The backbone of a left robot palm, 100 a year, carrying 4.5 N·m of bending into the wrist. From the point where the wrist's yaw and pitch axes cross: x to the fingers, y to the thumb, z up to the back of the hand. On a left hand these axes are left-handed: in CAD, turn x round, or the part comes out mirrored.
Wrist block, top z 1.5: M3 at x 20, y ±5, ±14; 2.5 mm dowels (15.8, 0), (22, 25.5). The wrist's fork bar lies on the plate over these M3 screws, underside z 7.5.
Four finger beams, 9 mm wide, top z 4.5, from knuckles (108, 32.7), (111.5, 11.5), (111.5, −12), (107, −34.5); fingers point 9°, 3°, 1° toward the thumb and 5° away. M2.5 threads 25 and 48 mm behind each knuckle, 2 mm dowel at 36.5. The beams end 59.6 mm behind the knuckles. The knuckle blocks, 12 mm wide, rise in front of the plate to z 12, their backs 13.5 mm behind the knuckles.
Thumb bearing, top z 4.5: M2.5 (55.7, 32.8), (55.7, 39.6); 2 mm dowels (60.9, 34.4), (67.1, 40.4).
Back cover, feet at z 7.5: M2.5 (90.1, ±33.5), (19.5, 30). Palm shell: M2.5 sideways at x 79, y ±44.6, z −1.7.
Circuit board, underside z 9.5: (79.5, −19), (86.5, 19.5), (51.5, −19), (52.5, 23).
Leads rise at x 32, in a printed guide let into the plate: three ducts at y −4.8, 8 and 19.6, outside 9.4, 8 and 9 mm across y and 6.2, 6.2 and 7.4 mm along x.
Keep clear: thumb's carrier, y over 33.8 up to x 49.8, and its screw heads, y over 34.7 up to x 52.3; its swing servo, y under −22 up to x 43.6; that servo's seat on the wrist block, y under −18.7 up to x 25.5.

Everything beneath meets at two levels, so I make one plate and mill it from 6061, which is strong enough here. It is 3 mm thick over the fingers, where their own beams stiffen it, with its underside at z 4.5.

Toward the wrist, from x 48, it goes down to z 1.5 and is 6 mm thick. Three openings for the leads leave only 27 mm of its width there: 4.5 N·m on 27 × 6² / 6 mm³ is 28 MPa. At 3 mm it would be four times that, and eight times as flexible. The highest stress lies just in front: the middle and ring fingers' beams end at x 52, and from there to x 48 the plate is 3 mm thick with no beam under its middle. Only the 54.5 mm from y −21.5 to 33 run on into the thick part; the rest ends at the swing servo. Less two standoff holes that is 46 mm, and 4.5 N·m on 46 × 3² / 6 mm³ is 65 MPa, still far under the 275 MPa or so at which 6061-T6 yields.

The front edge follows the backs of the four knuckle blocks, 0.2 mm behind them. At the little finger it keeps the block's slant right out to the plate's corner, at x 92.5, y −43. With that corner only 0.3 mm further forward, the edge would run a degree askew and cut 0.02 mm into the block's outer corner. The dowel holes are reamed 0.02 to 0.03 mm over size, so thumb bearing and wrist block, with two dowels each, line up before their screws are tightened. A finger has one dowel, and its screws' countersunk heads set its direction. The screws into fingers and thumb bearing are countersunk: the board lies just above those of the index, middle and ring fingers, and one kind of screw serves all ten. Four 4.2 mm holes take pressed standoffs for it. Two posts reach down at the sides for the palm shell's screws.

The model, in build123d:

```python
"""Chassis. x runs toward the elbow, and the yaw axis is at x = -6.5: x here is -6.5 minus the brief's x. y and z are the brief's."""

from build123d import *

CLEAR = {1.6: 1.8, 2: 2.2, 2.5: 2.8, 3: 3.4, 4: 4.5, 6: 6.6}
SUNK_HEAD = 2.24  # ISO 10642, times the thread
PRESS, HARD_PRESS = 0.01, 0.02  # how far 2 mm dowels, and larger ones, are ground over size to press into the neighbours' H7 holes
PIN_PLAY = 0.01
PIN_D = 2
BIG_PIN_D = 2.5
RAIL_PIN_D = 3
EYE_D = round(PIN_D + PRESS + PIN_PLAY, 2)  # reamed
BIG_EYE_D, RAIL_EYE_D = (round(d + HARD_PRESS + PIN_PLAY, 2) for d in (BIG_PIN_D, RAIL_PIN_D))
STANDOFF_D = 4.2  # pressed in
BLEND = 2.1
LONG, SHORT = 31.5, 27.5  # joint to joint
FINGERS = {"index": (-114.5, 32.7, -9, SHORT), "middle": (-118, 11.5, -3, LONG),  # knuckle x, y, fan angle, size
           "ring": (-118, -12, -1, LONG), "little": (-113.5, -34.5, 5, SHORT)}
UPSTAND = (-13.5, -10)
BASE_W = 12
BASE_SCREWS_X, BASE_DOWEL_X = (-25, -48), -36.5
PLATE_Y = (33.8, 46.2)
HANGER_HEAD_X, HANGER_SCREWS = (-65.3, -59.1), ((-62.2, 32.8), (-62.2, 39.6))
HANGER_DOWELS = ((-67.4, 34.4), (-73.6, 40.4))
COVER_SCREWS = ((-96.6, 33.5), (-96.6, -33.5), (-26, 30))
SIDE_SCREW = (-85.5, -1.7)
PRINT_PLAY = 0.15
CHASSIS_Z, CHASSIS_HALF, NECK_X, NECK_BOTTOM = (4.5, 7.5), 43, -54.4, 1.5  # twice as thick from the fingers' beams to the wrist
POST_Y, POST_Z, POST_W = (41.2, 44.6), (-3.5, CHASSIS_Z[0]), 8  # its two posts take the palm shell's side screws
BULKHEAD_X = (-32, -19.5)
WRIST_SCREW_X, INNER_SCREW_Y, OUTER_SCREW_Y, WRIST_DOWEL_X = -26.5, 5, 14, -22.3
CHASSIS_DOWEL = (-28.5, 25.5)
LEAD_X, GUIDE_WALL, LEAD_HOLES = -38.5, 0.9, ((-4.8, 7.6, 4.4), (8, 6.2, 4.4), (19.6, 7.2, 5.6))  # clear ways inside the lead guide: y, width along y, length along x; the plate's openings are larger by the guide's wall and play
PALM_BOARD_HOLES = ((-86, -19), (-93, 19.5), (-58, -19), (-59, 23))
PLANES = {"X": Plane.YZ, "Y": Plane.XZ, "Z": Plane.XY}
X, Y, Z = Vector(1, 0, 0), Vector(0, 1, 0), Vector(0, 0, 1)
FAR = 200


def poly(*corners):
    """A polygon; a corner (u, v, r) is rounded."""
    face = Face(Wire.make_polygon([c[:2] for c in corners]))
    for u, v, r in (c for c in corners if len(c) > 2 and c[2]):
        face = face.fillet_2d(r, [face.vertices().sort_by_distance((u, v, 0))[0]])
    return face if face.normal_at().Z > 0 else -face


def rect(u0, u1, v0, v1, r=0):
    return poly((u0, v0, r), (u1, v0, r), (u1, v1, r), (u0, v1, r))


def level(axis, at):
    """The sketch plane square to an axis. Outlines are given in (y, z), (x, z) or (x, y)."""
    return PLANES[axis].offset(-at if axis == "Y" else at)


def pad(outline, axis, lo, hi, mode=Mode.ADD, frame=Location()):
    return extrude(frame * (level(axis, lo) * outline), amount=hi - lo, dir=(frame * Pos({"X": X, "Y": Y, "Z": Z}[axis])).position - frame.position, mode=mode)


def cut(outline, axis, lo=-FAR, hi=FAR, frame=Location()):
    pad(outline, axis, lo, hi, Mode.SUBTRACT, frame)


def aim(at, along):
    return Plane(origin=at, z_dir=along).location


def turn(*profile, at=Location(), mode=Mode.ADD):
    """Revolves an outline of (radius, height) about z."""
    revolve(at * (Plane.XZ * poly(*profile)), Axis(at), mode=mode)


def hole(at, along, d, depth, sink=0):
    """A hole from a point on a face; sink: the diameter of a 90 degree countersink."""
    mouth = [(0, -0.01), (sink / 2 + 0.01, -0.01), (d / 2, (sink - d) / 2)] if sink else [(0, 0), (d / 2, 0)]
    turn(*mouth, (d / 2, depth), (0, depth), at=aim(at, along), mode=Mode.SUBTRACT)


def sunk_hole(at, along, screw, depth):
    hole(at, along, CLEAR[screw], depth, sink=round(SUNK_HEAD * screw + 0.07, 1))


def span(pair):
    return pair[1] - pair[0]


def base_holes(*xs):
    return [tuple((on_palm(f) * Pos(x, 0, 0)).position)[:2] for f in FINGERS for x in xs]


WRIST_SCREWS = [(WRIST_SCREW_X, y) for y in (INNER_SCREW_Y, -INNER_SCREW_Y, OUTER_SCREW_Y, -OUTER_SCREW_Y)]


def lead_ways(grow):
    return [rect(LEAD_X - length / 2 - grow, LEAD_X + length / 2 + grow, y - width / 2 - grow, y + width / 2 + grow, 1.2 + grow) for y, width, length in LEAD_HOLES]


def chassis_outline():
    """Its front edge follows the backs of the four knuckle blocks."""
    front = [tuple((on_palm(f) * Pos(UPSTAND[0] - 0.2, y, 0)).position)[:2] for f in FINGERS for y in (-BASE_W / 2 - 0.5, BASE_W / 2 + 0.5)]
    notch, edge, post, half, r = HANGER_HEAD_X[1], PLATE_Y[0] - 0.8, SIDE_SCREW[0] + POST_W / 2, CHASSIS_HALF, BLEND
    (x0, y0), (x1, y1) = front[-2:]
    corner = x0 + (x1 - x0) * (-half - y0) / (y1 - y0)  # the little finger's edge runs on straight to the plate's side
    front = [(x, y, BLEND * (0 < k < 7)) for k, (x, y) in enumerate(front[:-1])] + [(corner, -half, r)]
    return poly(*front, (post, -half), (post + 8, -38, 4), (-53, -38, r), (-53, -21.5, r), (-36, -21.5, r), (-33, -18.5, r), (BULKHEAD_X[1], -18.5, r), (BULKHEAD_X[1], edge, r),
                (notch, edge, r), (notch, half, r), (front[0][0] + 1, half, r))


def on_palm(finger):
    x, y, fan, _ = FINGERS[finger]
    return Pos(x, y, 0) * Rot(0, 0, 180 + fan)


(under, top), (x, z), outline = CHASSIS_Z, SIDE_SCREW, chassis_outline()
with BuildPart() as p:
    pad(outline, "Z", under, top)
    pad(outline & rect(NECK_X, 0, -21.5, FAR), "Z", NECK_BOTTOM, under)
    for side in (1, -1):
        pad(rect(x - POST_W / 2, x + POST_W / 2, *POST_Z), "Y", *sorted(side * y for y in POST_Y))
        hole((x, side * POST_Y[1], z), -side * Y, 2.5, span(POST_Y))
    for way in lead_ways(GUIDE_WALL + PRINT_PLAY):
        cut(way, "Z")
    for at in base_holes(*BASE_SCREWS_X) + list(HANGER_SCREWS):
        sunk_hole((*at, top), -Z, 2.5, top - under)
    for d, spots in ((EYE_D, [*base_holes(BASE_DOWEL_X), *HANGER_DOWELS]), (2.5, COVER_SCREWS), (STANDOFF_D, PALM_BOARD_HOLES), (CLEAR[3], WRIST_SCREWS), (BIG_EYE_D, [(WRIST_DOWEL_X, 0), CHASSIS_DOWEL])):
        for at in spots:
            hole((*at, top), -Z, d, top - NECK_BOTTOM)

result = p.part
```
